- A guard round the centre puck in a liquid-nitrogen store; it screens the puck's upright sample pins from the side.
- Datum: the puck's axis, at the top face of the aluminium guide that it stands on for good.
- The seat in the guide opens to 71.2 mm across at this face. The puck, 67 mm across, must still pass through.
- The pins' tips are 22 mm above the datum.
- Inside, the robot's gripper sweeps to a radius of 34.8 mm at the outermost pins.
- Outside, the nearest screw heads begin at a radius of 41 mm.
- No load except a light knock. It goes from room temperature to −196 °C and back. 10 a year.

The free ring between gripper and screw heads runs from 34.8 to 41 mm in radius. A tube of 75 mm outside with a 2 mm wall fits it: the inside, at 35.5 mm, clears the gripper by 0.7 mm, and the outside clears the screws by 3.5 mm. The puck passes with 2 mm to spare all round.

Its end rests on the flat round the seat's mouth, which leaves a bonding face 1.9 mm wide. That is enough for a light knock, and for the cold too, as long as the tube shrinks with the guide.

At 35 mm high it stands 13 mm above the pins' tips. It is aluminium 6061, like the guide, so the two shrink together. It stays tough in liquid nitrogen and doesn't rust as it warms up wet. So does stainless 304, but that shrinks about 0.04 mm less than the guide at this radius, and the bond can't follow that, as epoxy is hard when it is so cold. To squeeze a steel tube's end in by as much takes about 40 N on each millimetre of its rim, or 21 MPa of shear on the bonding face. A cryogenic epoxy holds about 20 MPa at −196 °C, so the bond of a steel guard would be likely to crack and let it go. The tube is sawn to length and tumbled.

The part in FreeCAD (millimetres):

```python
"""Puck shield, of aluminium 6061, so that it shrinks with the guide that it is bonded to."""

import FreeCAD as App
import Part
from FreeCAD import Vector

SHIELD_D = 75
SHIELD_H = 35

d = SHIELD_D
wall = 2
length = SHIELD_H

outer = Part.makeCylinder(d / 2, length)
inner = Part.makeCylinder(d / 2 - wall, length)
tube = outer.cut(inner)

result = tube
Part.show(result)
```
